A dark, slatted trim panel is wanted for the front of a drone's plastic cover; no air has to pass. Heights are taken from the lower edge of the cover's flat front, which is 208 mm wide there and 148 mm wide at 110 mm up; the panel may hang up to 10 mm below that edge. It surrounds and shields a pilot's camera of 92 x 22 mm with round ends, 12 mm deep, centred 30 mm up, whose screws sit at ±39 and whose lead comes through a 12 mm hole 34 mm up. M3 threads lie behind the cover at (±77, 36) and (±68, 66). Sun, spray and brushing crop tops are its conditions, and 200 are made a year.

At 200 a year a mould wouldn't pay for itself, so I rout the panel from black ASA sheet. Every pocket opens to the front, so one set-up does it all. ASA keeps its colour in the sun.

The panel is 13 mm thick and about 191 mm wide at the bottom. It narrows upward with the cover's front, and its corners hang 8 mm below the edge. A 2.5 mm chamfer round the front takes the brushing.

The camera's pocket is 9 mm deep, with 0.3 mm of room all round. The camera's sides are mostly shielded, and its face stands 3 mm proud.

Four slots and two side pockets are cut 11 mm deep. They give the look and save weight, and their 2 mm floors keep the panel closed. The four M3 heads sit in counterbores 3 mm deep, out of the way of the crop.

The model, in build123d:

```python
"""Grille. Seen from the front: y is the height, with the lower edge of the cover's flat front at y = 410; z stands out from the cover."""

from build123d import *

CLEAR = {3: 3.4, 4: 4.5, 5: 5.5}
GRILLE_T, GRILLE_LOW, GRILLE_HIGH, GRILLE_CROWN = 13, (97, 402), (67, 514), 520
LOUVRE_Z, LOUVRE_H = (419, 467, 484, 501), 11
GRILLE_SPOTS = [(sx * x, z) for x, z in ((77, 446), (68, 476)) for sx in (1, -1)]
CAMERA_Z, CAMERA_SIZE, CAMERA_SCREW_X = 440, (92, 22, 10), 39
GRILLE_INLETS = [(-60, CAMERA_Z + 2), (60, CAMERA_Z + 2)]
GRILLE_BEVEL, GRILLE_BACK, GRILLE_SEAT, CAMERA_SEAT = 2.5, 2, 10, 4


def level(z):
    return Plane.XY.offset(z)


def outline(corners, plane=Plane.XY):
    """A closed sketch; a corner with a third number is rounded by it."""
    with BuildSketch() as sketch:
        twice_area = sum(a[0] * b[1] - b[0] * a[1] for a, b in zip(corners, [*corners[1:], corners[0]]))
        Polygon(*[c[:2] for c in (corners if twice_area > 0 else corners[::-1])], align=None)
        for x, y, *radius in corners:
            if radius:
                fillet(sketch.vertices().sort_by_distance((x, y, 0))[0], radius[0])
    return plane * sketch.sketch


def discs(d, spots=((0, 0),), plane=Plane.XY):
    with BuildSketch() as sketch:
        with Locations(*spots):
            Circle(d / 2)
    return plane * sketch.sketch


def pads(w, h, r, spots=((0, 0),), plane=Plane.XY):
    """Rectangles with round corners; slots, where the radius is half the width."""
    with BuildSketch() as sketch:
        with Locations(*spots):
            if r >= min(w, h) / 2:
                SlotOverall(max(w, h), min(w, h), rotation=90 * (h > w))
            else:
                RectangleRounded(w, h, r) if r else Rectangle(w, h)
    return plane * sketch.sketch


def cut(sketch, depth):
    extrude(sketch, amount=depth, mode=Mode.SUBTRACT)


CAMERA_SPOTS = [(-CAMERA_SCREW_X, CAMERA_Z), (CAMERA_SCREW_X, CAMERA_Z)]
CAMERA_HOLE = 12                            # passes the lead's plug

(low_x, low_z), (high_x, high_z) = GRILLE_LOW, GRILLE_HIGH
half_width = lambda z: low_x + (high_x - low_x) * (z - low_z) / (high_z - low_z)
front = level(GRILLE_T)
with BuildPart() as grille:
    extrude(outline([(low_x, low_z, 4), (high_x, high_z, 5), (0, GRILLE_CROWN, 30), (-high_x, high_z, 5), (-low_x, low_z, 4), (0, low_z + 5, 30)]), amount=GRILLE_T)
    chamfer(grille.faces().sort_by(Axis.Z)[-1].edges(), GRILLE_BEVEL)
    for z in LOUVRE_Z:
        x, low, high = half_width(z) - 16, z - LOUVRE_H / 2 - 2, z + LOUVRE_H / 2 - 2
        cut(outline([(x, low, 2.4), (x - 3, high, 2.4), (0, high + 3, 20), (3 - x, high, 2.4), (-x, low, 2.4), (0, low + 3, 20)], front), GRILLE_BACK - GRILLE_T)
    cut(pads(CAMERA_SIZE[0] + 0.6, CAMERA_SIZE[1] + 0.6, CAMERA_SIZE[1], [(0, CAMERA_Z)], front), CAMERA_SEAT - GRILLE_T)
    cut(pads(13, 20, 3, GRILLE_INLETS, front), GRILLE_BACK - GRILLE_T)
    cut(discs(CLEAR[3], GRILLE_SPOTS + CAMERA_SPOTS), GRILLE_T)
    cut(discs(6.5, GRILLE_SPOTS, level(GRILLE_SEAT)), GRILLE_T)
    cut(discs(CAMERA_HOLE, [(0, CAMERA_Z + 4)]), GRILLE_T)

result = grille.part
```
